- Purpose: hold a joint motor's stator and front shaft bearing, and close the gear's grease space.
- Datum: the joint's cap face, z = 0; +z toward the motor's rear.
- Gear ring: 62 dia, rear face z = 41.5, its edge free from z = 37; an O-ring 47 x 1 seals on that face.
- Shaft seal: 21 dia, 3 wide, back at z = 44.7.
- Front bearing: 24 dia, z = 45 to 50, no play allowed; about 64 N of thrust that reverses.
- Stator: 50 dia, z = 55 to 69; windings 47 dia, z = 51 to 73.
- Rear plate: 50 pilot from z = 74, 62 flange seating at z = 75.5.
- Six M3 screws run from the rear plate to the gear housing, on a 56 circle from 0°.
- The whole drive enters through a 72 mm bore.
- Motor torque 0.8 N m peak; the housing runs warm. 4,500 a year.

Gear ring, bearing and stator must share one axis, so their seats are bored in one turned piece of 6061, which also carries the motor's heat outward.

The front rim, 66 mm outside and 2 mm thick, slips 3.7 mm over the gear ring and centres it. A 49 mm recess, 0.8 mm deep, squeezes the O-ring. Behind it a web holds the seal in a 21 mm bore and the bearing in one of 23.99 mm. The 0.01 mm grip removes play when cold. Aluminium outgrows steel by about that much at 40 K (24 x 11e-6 x 40), so the bearing goes in with retaining compound.

The stator stops on the ledge between the 48 and 50.05 mm bores and is bonded. The wall round it is 6 mm, just enough for the long 3.4 mm screw holes with about 1.3 mm of metal on either side. At 66 mm the housing passes the 72 mm bore freely.

The model, in CadQuery:

```python
"""Large motor housing."""

import cadquery as cq

EDGE = 0.3
GAP = 0.5
CLEAR = {2: 2.4, 2.5: 2.9, 3: 3.4, 4: 4.5, 5: 5.5, 6: 6.6, 8: 9}
CAP_LIP = 1.5
PILOT_L = 2
SEAT_PRESS = 0.01
BALL_D = 24
BALL_W = 5
SEAL_D = 21
SEAL_W = 3
SQUEEZED = 0.8

roller_w = 10
teeth_d = 43.2
cup_l = 28
spline_d = 62
spline_w = 6.5
tie_pcd = 56
stator_d = 50
stack = 14
winding = 4

# stations along the axis
roller_z = CAP_LIP + roller_w
cup_z = roller_z + 2
gear_z = cup_z + cup_l
spline_z = gear_z - spline_w
rim_z = spline_z + PILOT_L + SQUEEZED
front_z = gear_z + GAP + SEAL_W
stack_z = front_z + BALL_W + 1 + winding
rear_z = stack_z + stack + winding + 1
end_z = rear_z + 1.5

rim_r = (spline_d + 4) / 2
spline_r = spline_d / 2
cup_room = round(teeth_d + 2.5)
gland_r = (cup_room + 3) / 2
seal_r = SEAL_D / 2
ball_r = (BALL_D - SEAT_PRESS) / 2
ledge_r = (stator_d - 2) / 2
stator_r = (stator_d + 0.05) / 2

# Corners (r, z) of the half section, up the outside and down the bore, with every proud edge chamfered.
profile = [
    (rim_r - EDGE, rim_z), (rim_r, rim_z + EDGE),
    (rim_r, gear_z + 2 - EDGE), (rim_r - EDGE, gear_z + 2),
    (spline_r, gear_z + 2),
    (spline_r, end_z - EDGE), (spline_r - EDGE, end_z),
    (stator_r + EDGE, end_z), (stator_r, end_z - EDGE),
    (stator_r, stack_z),
    (ledge_r + EDGE, stack_z), (ledge_r, stack_z - EDGE),
    (ledge_r, front_z + BALL_W),
    (ball_r + EDGE, front_z + BALL_W), (ball_r, front_z + BALL_W - EDGE),
    (ball_r, front_z),
    (seal_r + EDGE, front_z), (seal_r, front_z - EDGE),
    (seal_r, gear_z + SQUEEZED + EDGE), (seal_r + EDGE, gear_z + SQUEEZED),
    (gland_r, gear_z + SQUEEZED),
    (gland_r, gear_z + EDGE), (gland_r + EDGE, gear_z),
    (spline_r, gear_z),
    (spline_r, rim_z + EDGE), (spline_r + EDGE, rim_z),
]

result = (
    cq.Workplane("XZ")
    .polyline(profile)
    .close()
    .revolve(360, (0, 0, 0), (0, 1, 0))
    .faces(">Z")
    .workplane(origin=(0, 0, end_z))
    .polarArray(tie_pcd / 2, 0, 360, 6)
    .hole(CLEAR[3])
)
```
